- Fixed core of a small solenoid valve for air at 2 to 7 bar, 9 at proof. It attracts a plunger and carries spent air out through its middle.
- Datum: the yoke's inner face. "Ahead" is toward the plunger.
- Plastic tube round the core: bore 6.0 mm at 8.5 ahead, widening to 6.18 at the datum. No air may pass between them.
- The plunger travels 0.3 and stops with its end 9.25 ahead. A 2.2 mm rubber pad, sunk 0.3 in that end, must then shut the vent.
- A spring, 5.6 outside, pushes the plunger off the core with 0.7 N.
- Yoke: 1.5 thick, hole 3.1. A selected shim, 3 x 6 and nominally 0.3 thick, lies ahead of it.
- Behind: a board at 3.7 to 4.7, hole 3.3; a socket, 4.5 wide from 4.8 to 6.4, with a 2.8 x 1 seal ring, then 3.2 wide to 7.2.
- 140,000 a year.

Three jobs meet in this part: it carries the coil's field, stops the plunger and vents the air. I turn it from 430 stainless steel, which is magnetic and needs no plating against damp air.

The vent's nozzle stands 0.35 mm proud of the face. The pad is sunk 0.3, so it is pressed in by only 0.05 when metal meets metal. The nozzle's rim is 0.9 across, and 7 bar holds the pad on it with 0.64 mm² x 0.7 MPa = 0.45 N, which the 0.7 N spring overcomes. A 1.3 mm rim would hold with 0.93 N, and the plunger would stick.

The 0.6 mm hole is only 1.75 long. Behind it a 1.5 mm bore runs to the end, so the fine drill has little depth to cut.

The body is 5.9 across, with a groove of 4.5 root for a 1 mm O-ring. Air at 9 bar pushes its shoulder onto shim and yoke with 29 mm² x 0.9 MPa = 26 N. The 2.9 mm spigot ends 0.3 short of the socket's step.

CAD program (CadQuery, mm):

```python
"""Core. The datum, the yoke's inner face, is at z = 15.5 here; z runs away from the plunger."""

import cadquery as cq

SMALL_GROOVE = 1.3
POCKET_L = 4.2
SEAT_H = 1
LIFT = 0.3
ORIFICE, ORIFICE_LAND, BITE = 0.6, 0.9, 0.05    # supply seat and vent; each sinks by BITE into its pad and opens by 0.25
IRON_T = 1.5
TUBE_ID = 6
COIL_L = 12
FLANGE_T = 1
YOKE_Z = IRON_T + COIL_L + 2 * FLANGE_T
PLUNGER_L = 9.5
PAD_SUNK = 0.3
PLUNGER_Z = SEAT_H - POCKET_L - PAD_SUNK - BITE
CORE_Z, SHIM = PLUNGER_Z + PLUNGER_L + LIFT, 0.3                # the shim is chosen in steps of 0.05, gauged from the seat, to give the lift
VENT_D = 1.5
CORE_SPIGOT = 2.9
CORE_END = 22.4


def turned(profile):
    """A profile of (diameter, height) revolved about an axis."""
    points = [(d / 2, h) for d, h in profile]
    return cq.Workplane("XZ").polyline(points).close().revolve(360, (0, 0, 0), (0, 1, 0))


def groove(at, outer, root, width):
    """Profile points of a seal groove, in rising order."""
    return [(outer, at - width / 2), (root, at - width / 2), (root, at + width / 2), (outer, at + width / 2)]


CORE_SEAL, NOZZLE_Z = YOKE_Z - 2.5, CORE_Z - PAD_SUNK - BITE
CORE_D, CORE_ROOT, NOZZLE_D, VENT_Z = TUBE_ID - 0.1, TUBE_ID - 1.5, ORIFICE_LAND + 2 * (CORE_Z - NOZZLE_Z), CORE_Z + 1.7
CORE = [(ORIFICE, NOZZLE_Z), (ORIFICE_LAND, NOZZLE_Z), (NOZZLE_D, CORE_Z), (CORE_D, CORE_Z), *groove(CORE_SEAL, CORE_D, CORE_ROOT, SMALL_GROOVE),
        (CORE_D, YOKE_Z - SHIM), (CORE_SPIGOT, YOKE_Z - SHIM), (CORE_SPIGOT, CORE_END - 0.4), (CORE_SPIGOT - 0.4, CORE_END),
        (VENT_D, CORE_END), (VENT_D, VENT_Z), (ORIFICE, VENT_Z - 0.3)]

result = turned(CORE)
```
